- Job: let dirt into a floor robot's dust container while the fan runs, and keep it from falling back out when the fan stops or the container is carried away.
- Datum: centre of the container's inlet, 66 mm wide and 12 mm high, in a flat upright ABS wall; the part sits on the inner side.
- The wall runs 70 mm to either side, nearly 14 mm down to the floor and up to the rim of a cover at 19 mm. A filter tray hangs nearly 6 mm behind the wall from 13 mm up.
- Air and crumbs enter through the inlet; suction is about 2 kPa, and little of it may be lost here.
- Dust, hair and some damp; opens and shuts at every start.
- 50,000 a year.

The part must open for almost nothing and fall shut by itself. A hinged plastic door would need a pin that hair and dust would jam. A sheet of rubber is door and hinge in one. At 0.5 mm thick, EPDM weighs 0.0005 × 1,200 × 9.81 = 6 Pa. Its stiffness resists more: 17 mm hang free below the glue, and at a modulus of about 4 MPa, turning their lower edge up by 45° (0.79 rad) takes roughly 6 × (4 × 0.5³ / 12) × 0.79 / 17³ = 0.00004 MPa, or 40 Pa. Together that is about 2% of the 2 kPa, which is little, and the sheet stays supple in damp.

It is 70 mm wide, 2 mm past the inlet on each side, and 24 mm high. The lower edge hangs 2 mm below the opening. The upper edge reaches 10 mm above it: the top 7 mm are glued to the wall, and the 3 mm below them bend freely. This strip slips into the gap of nearly 6 mm between wall and filter tray.

Corners are rounded to 2 mm. A rectangle in sheet needs only a steel-rule die.

The model, in CadQuery:

```python
"""Dust flap."""

import cadquery as cq

FLAP = (70, 24, 0.5)


def make_dust_flap():
    """Hangs over the container's mouth, and the air lifts it.

    The origin is the middle of the flap's face on the wall, 4 mm above the inlet's centre; y points up and z into the container.
    """
    return (
        cq.Workplane("XY")
        .box(*FLAP, centered=(True, True, False))
        .edges("|Z")
        .fillet(2)
    )


result = make_dust_flap()
```
